A field robot's body needs a beam across it near each pair of wheels, to hold two suspensions, two motor drivers and the deck. From the middle of its underside, with x towards the robot's nearer end, the body's side walls stand at y ±145.5 mm and the deck's underside lies 46.1 up, held by M5 screws at x ±41, y ±115. Each suspension lies against the underside, held by four M6 bolts at x ±16, y ±105 and ±127 with a steel plate of 51 x 35 x 6.35 mm under their heads, and its wheel can push up with 300 N, 129 mm outboard of the suspension's middle.

Motor plugs pass at y ±83 and need 16 mm. The drivers, 52 x 96 mm and notched above the plugs' holes, lie at y ±49.5 on M3 standoffs at x ±20, y ±6.5 and ±69.5, and need cooling. Leads arrive inboard at y ±14 and ±42, 26 up, in 20 mm grommet seats; outboard, y ±50 must be free above 18 mm. Mud strikes from below; 400 are needed a year.

One beam has to join suspension, electronics and deck, so I fold a channel that is open at the top: the suspensions hang from its floor, where the plates under their bolt heads lead the pull out to the walls, and the drivers go in from above. Their heat passes through pads into that floor.

It is laser cut from 1.9 mm DC01, which folds and welds easily, and is powder coated after welding. The channel is 60 mm wide. Its walls end in lips, 20 mm wide, turned outwards at the deck's underside, where clinched M5 nuts take the deck's screws.

The inboard wall keeps its full height and has four 20 mm holes for grommets. The outboard wall is cut down to 14 mm over the middle 100 mm, which frees the way for leads; its lip is therefore in two pieces. The length of 290.8 mm leaves 0.1 mm at each end, so the side walls can be clamped onto the beam for welding.

The part in OpenSCAD (millimetres):

```openscad
// Cross member.

$fn = 96;

SEAT_Y = 116;
THIN = 1.52;
SHEET = 1.9;
DECK_Z = 235;
UNDER_DECK = DECK_Z - SHEET;
TUB_Y = 147;
CROSS_Z = 187;
CROSS_W = 60;
CROSS_FLANGE = 20;
SEAM = 0.1;
SEAT_BOLTS = [for (x = [-16, 16], y = [-11, 11]) [x, y]];  // from the middle of a suspension
RAIL_BOLT_X = [-41, 41];  // from the middle of a cross member
GROMMET_Y = 83;  // the motor's plugs pass the hole, and a split grommet closes it
GROMMET_HOLE = 16;
FEED_Y = [-42, -14, 14, 42];
FEED_Z = 26;
FEED_HOLE = 20;
RAIL_Y = 115;
DRIVER_Y = 49.5;
DRIVER_HOLES = [for (x = [-20, 20], y = [-43, 20]) [x, y]];
DRIVER_HOLE = 4.2;
CLEAR = 6.6;   // M6
CLINCH = 6.4;  // M5
INNER_Y = TUB_Y - THIN - SEAM;
DRIVER_STANDOFFS = [for (side = [-1, 1], p = DRIVER_HOLES) [p[0], side * (DRIVER_Y + p[1])]];

w = CROSS_W / 2;
end = INNER_Y;
height = UNDER_DECK - SHEET - CROSS_Z;
gap = 50;
notch_z = 14;
notch_r = 5;
lip_r = 3;
eps = 0.01;

function arc(c, r, from, to, steps = 24) =
    [for (i = [0:steps]) let (a = from + (to - from) * i / steps) c + r * [cos(a), sin(a)]];

// Half of the folded section, from the middle of the floor to the edge of the lip
module half_section() {
    foot = [w - 2 * SHEET, 2 * SHEET];
    head = [w + SHEET, height - SHEET];
    polygon(concat(
        [[-1, 0]],
        arc(foot, 2 * SHEET, -90, 0),
        arc(head, SHEET, 180, 90),
        [[w + CROSS_FLANGE, height], [w + CROSS_FLANGE, height + SHEET]],
        arc(head, 2 * SHEET, 90, 180),
        arc(foot, SHEET, 0, -90),
        [[-1, SHEET]]
    ));
}

module holes(points, d, z = 0) {
    for (p = points)
        translate([p[0], p[1], z - eps])
            cylinder(d = d, h = SHEET + 2 * eps);
}

module notch() {
    translate([w - 2 * SHEET, 0, 0])
        rotate([90, 0, 90])
            linear_extrude(CROSS_FLANGE + 3 * SHEET)
                hull() {
                    for (y = [-1, 1])
                        translate([y * (gap - notch_r), notch_z + notch_r])
                            circle(notch_r);
                    translate([-gap, height])
                        square([2 * gap, 2 * SHEET]);
                }
}

// Rounds a lip's corner at (side, y), whose free end looks along dir
module lip_corner(side, y, dir) {
    translate([side * (w + CROSS_FLANGE), y, height - eps])
        linear_extrude(SHEET + 2 * eps)
            scale([side, dir])
                translate([-lip_r, -lip_r])
                    difference() {
                        square(lip_r + eps);
                        circle(lip_r);
                    }
}

// The body's side walls, still free at their ends, are clamped onto it in the welding fixture.
module cross_member() {
    difference() {
        rotate([90, 0, 0])
            linear_extrude(2 * end, center = true) {
                half_section();
                mirror([1, 0]) half_section();
            }

        for (y = FEED_Y)
            translate([-w - eps, y, FEED_Z])
                rotate([0, 90, 0])
                    cylinder(d = FEED_HOLE, h = SHEET + 2 * eps);

        // The outer wall is notched to let leads pass
        notch();

        for (dir = [-1, 1]) {
            for (side = [-1, 1])
                lip_corner(side, dir * end, dir);
            lip_corner(1, dir * gap, -dir);
        }

        holes([for (x = RAIL_BOLT_X, y = [-RAIL_Y, RAIL_Y]) [x, y]], CLINCH, height);
        holes([for (y = [-SEAT_Y, SEAT_Y], p = SEAT_BOLTS) p + [0, y]], CLEAR);
        holes([[0, -GROMMET_Y], [0, GROMMET_Y]], GROMMET_HOLE);
        holes(DRIVER_STANDOFFS, DRIVER_HOLE);
    }
}

cross_member();
```
